Small coil springs, 9 mm across and 20 mm long, wait upright above a feeder on a training station. This part holds the stock.

- It plugs by hand into a round socket, 16.5 mm wide and 15 mm deep. A 10 mm passage leads on from the socket's floor.
- The springs must drop through one after another, without tilting or catching at the joint.
- At least eight springs fit in, and students can see how many are left.
- It is filled from above, and may be knocked at the top with 10 N.
- One per station, 150 a year, with no tooling.

Since the stock has to be visible, clear acrylic tube is the simplest answer: a stock size, sawn to length and used as it is.

The bore is 10 mm, the same as the passage below, so the only ledge at the joint is the 0.25 mm by which the tube can stand off centre. That is still enough to catch a spring that slides down along the wall, so over a square-edged passage the joint misses the brief. The feeder's designer is therefore asked for a 0.5 mm chamfer at 45° round the passage's mouth, in the socket's floor: it then opens to 11 mm, and the tube's bore, off centre, needs only 10.5 mm. Until the feeder has it, springs can catch there. The tube stands on the floor around the chamfer, and stays a plain sawn length. A 9 mm spring has 0.5 mm a side, too little to tilt noticeably over its 20 mm. The outside is 16 mm, which gives 0.25 mm of play a side in the socket for plugging in by hand.

A length of 200 mm holds ten springs end to end. The 3 mm wall bears the knock: 10 N acts 185 mm above the socket's mouth, and 1,850 N mm on a section modulus of 341 mm³ is 5.4 MPa, far below what acrylic stands.

The model, in OpenSCAD:

```openscad
// Spring tube.

$fn = 96;

eps = 0.01;

// diameter, wall, length
spring_tube = [16, 3, 200];

module tube(diameter, wall, length) {
    difference() {
        cylinder(d = diameter, h = length);
        translate([0, 0, -eps])
            cylinder(d = diameter - 2 * wall, h = length + 2 * eps);
    }
}

tube(spring_tube[0], spring_tube[1], spring_tube[2]);
```
